This servo gear takes drive low down and hands it on high up, turning in grease on a fixed 1.2 mm pin. With the underside of its driven teeth as zero, a 10-tooth nylon pinion (module 0.3, 20°, shift +0.5) drives it 5:1 from 9 mm away between -0.5 and 2.5 mm; on that same far axis it must turn a 35-tooth glass-filled nylon wheel (module 0.4, 25°, shift -0.35, teeth thinned by 0.09 mm) at 8.7 to 11.9 mm by 3.5:1, while clearing a 7.05 mm pinion that fills 2.5 to 8.7 mm. Around its own pin a fixed bridge 6.8 mm across rises to 2.1 mm and a boss, 4 mm at its foot, to 4.2 mm, where the gear rests; the roof is at 12.2 mm, a hand on the steering puts 32 N on the upper teeth, and yearly need is 200,000.

The bridge fills the middle of this gear, so I make it a hollow drum standing over the bridge. A 50-tooth wheel, 2 mm thick, surrounds the drum's foot, and a 10-tooth pinion stands on its top at 8.2 mm.

The drum is 10 mm across at the foot and tapers by 6°. That clears the neighbouring 7.05 mm pinion outside and the bridge inside, and lets the 1.1 mm wall leave the mould easily.

Acetal suits it: it slides well on steel, and both its mates are nylon. The upper pinion is shifted +0.35 and its teeth are made slightly thicker, because they are the ones that carry the 32 N.

The bore runs from the resting face to the top, 7.4 mm of it at full size, with 0.04 mm of play. Over that length the 15.4 mm wheel can tip by only about 0.04 mm at its rim. Three gates lie in wells under the wheel, clear of the bore and the resting face.

The model, in build123d:

```python
"""Second gear."""

from collections import namedtuple
from math import acos, cos, pi, radians, sin, tan
from build123d import *

WALL = 1.2
DRAFT = 0.5
LEAD_IN = 0.3
EDGE_R, ROOT_R = 0.3, 0.5  # where the drum leaves the wheel; round the drum's top, outside and in
Mesh = namedtuple("Mesh", "module pinion wheel pressure_angle shift pinion_thinning wheel_thinning pinion_addendum wheel_addendum clearance")
MESH_2 = Mesh(0.3, 10, 50, 20, 0.5, 0.1, 0.06, 0.9, 1.1, 0.3)
MESH_3 = Mesh(0.4, 10, 35, 25, 0.35, -0.08, 0.22, 0.9, 1, 0.25)
GEAR_GAP = 0.5
FIRST_Z, TRAIN_TOP = 20.7, 34.3
FIRST_FACE, SECOND_FACE, THIRD_FACE = 1.2, 2, 3.2
SECOND_Z = FIRST_Z + FIRST_FACE + GEAR_GAP
DRUM_TOP = TRAIN_TOP - THIRD_FACE - GEAR_GAP
DRUM_D, DRUM_WALL, DRUM_DRAFT, HUB_Z = 10, 1.1, 6, 26.6  # the second gear's bore runs from HUB_Z to the top of the train
GATES = 3
SECOND_GATE_R = 4.9
WELL_D, WELL_DEPTH = 1.4, 0.4  # wells that take the gates' stubs
OUTER_PIN_D = 1.2
GEAR_PLAY = 0.04
PIN_BOSS_D = 3.6
ON_BASE = (Align.CENTER, Align.CENTER, Align.MIN)


def level(z):
    return Plane.XY.offset(z)


def lean(height, angle=DRAFT):
    """How far a drafted wall leans over that height."""
    return height * tan(radians(angle))


def facing_down(z, x=0):
    return Plane(origin=(x, 0, z), x_dir=(1, 0, 0), z_dir=(0, 0, -1))


def pinion_tip(mesh):
    return mesh.module * (mesh.pinion / 2 + mesh.pinion_addendum + mesh.shift)


def pinion_root(mesh):
    return mesh.module * (mesh.pinion / 2 - mesh.wheel_addendum - mesh.clearance + mesh.shift)


def wheel_tip(mesh):
    return mesh.module * (mesh.wheel / 2 + mesh.wheel_addendum - mesh.shift)


def wheel_root(mesh):
    return mesh.module * (mesh.wheel / 2 - mesh.pinion_addendum - mesh.clearance - mesh.shift)


def polar(radius, angle):
    return radius * cos(angle), radius * sin(angle)


def involute_gear(mesh, teeth, shift, thinning, root, tip):
    """Outline of a spur gear with a tooth on +X; each root is one full round, tangent to both flanks."""
    alpha = radians(mesh.pressure_angle)
    base = mesh.module * teeth / 2 * cos(alpha)

    def roll(radius):
        return acos(min(base / radius, 1))

    def half_tooth(radius):
        return (pi / 2 + 2 * shift * tan(alpha) - thinning) / teeth + tan(alpha) - alpha - tan(roll(radius)) + roll(radius)

    def round_bottom(radius):
        """The root radius of a round that touches the flanks at that radius."""
        half_gap = pi / teeth - half_tooth(radius)
        return radius * (cos(half_gap) - sin(half_gap) * tan(pi / 4 - (roll(radius) + half_gap) / 2))

    start = min((root + (tip - root) * n / 1000 for n in range(1000)), key=lambda radius: abs(round_bottom(radius) - root))
    radii = [start + (tip - start) * part for part in (0, 0.1, 0.3, 0.6, 1)]
    foot, pitch = half_tooth(start), 2 * pi / teeth
    with BuildSketch(mode=Mode.PRIVATE) as gear:
        with BuildLine():
            for middle in (n * pitch for n in range(teeth)):
                for side in (-1, 1):
                    Spline([polar(r, middle + side * half_tooth(r)) for r in radii])
                ThreePointArc([polar(tip, middle + side * half_tooth(tip)) for side in (-1, 0, 1)])
                ThreePointArc(polar(start, middle + foot), polar(root, middle + pitch / 2), polar(start, middle + pitch - foot))
        make_face()
    return gear.sketch


def pinion(mesh):
    return involute_gear(mesh, mesh.pinion, mesh.shift, mesh.pinion_thinning, pinion_root(mesh), pinion_tip(mesh))


def wheel(mesh):
    return involute_gear(mesh, mesh.wheel, -mesh.shift, mesh.wheel_thinning, wheel_root(mesh), wheel_tip(mesh))


def rim_at(part, z, radius, x=0):
    """The circular edge of that radius about (x, 0) at height z."""
    rounds = part.edges().filter_by(GeomType.CIRCLE)
    return [e for e in rounds if (e.arc_center - Vector(x, 0, z)).length < 0.001 and abs(e.radius - radius) < 0.04]


def gates(radius):
    return PolarLocations(radius, GATES)


def gate_well():
    """A well for a gate's stub, sunk below the plane that it is placed on."""
    with BuildPart(mode=Mode.PRIVATE) as well:
        with Locations((0, 0, -WELL_DEPTH)):
            Cone(WELL_D / 2 - WELL_DEPTH / 2, WELL_D / 2, WELL_DEPTH, align=ON_BASE)
    return well.part


bore = (OUTER_PIN_D + GEAR_PLAY) / 2
drum, hub, top = DRUM_TOP - SECOND_Z, HUB_Z - SECOND_Z, TRAIN_TOP - SECOND_Z
with BuildPart() as gear:
    extrude(wheel(MESH_2), SECOND_FACE, dir=(0, 0, 1))
    # The hollow drum sits over the bridge and lifts the pinion to the third gear's wheel
    Cone(DRUM_D / 2, DRUM_D / 2 - lean(drum, DRUM_DRAFT), drum, align=ON_BASE)
    fillet(gear.edges().group_by(Axis.Z)[-1], ROOT_R)
    fillet(rim_at(gear, SECOND_FACE, DRUM_D / 2 - lean(SECOND_FACE, DRUM_DRAFT)), EDGE_R)
    with BuildSketch(Plane.XZ) as hollow:
        inner, ceiling = DRUM_D / 2 - DRUM_WALL, drum - WALL
        Polygon((0, 0), (inner, 0), (inner - lean(ceiling, DRUM_DRAFT), ceiling), (PIN_BOSS_D / 2, ceiling),
                (PIN_BOSS_D / 2 - lean(ceiling - hub, DRUM_DRAFT), hub), (0, hub), align=None)
        fillet(hollow.vertices().group_by(Axis.Y)[-1], ROOT_R)
    revolve(axis=Axis.Z, mode=Mode.SUBTRACT)
    with BuildSketch(level(drum)):
        add(pinion(MESH_3))
    extrude(amount=top - drum)
    with Locations(facing_down(hub)):
        CounterSinkHole(bore, bore + LEAD_IN, top - hub, 90)
    with Locations(facing_down(0)), gates(SECOND_GATE_R):
        add(gate_well(), mode=Mode.SUBTRACT)

result = gear.part
```
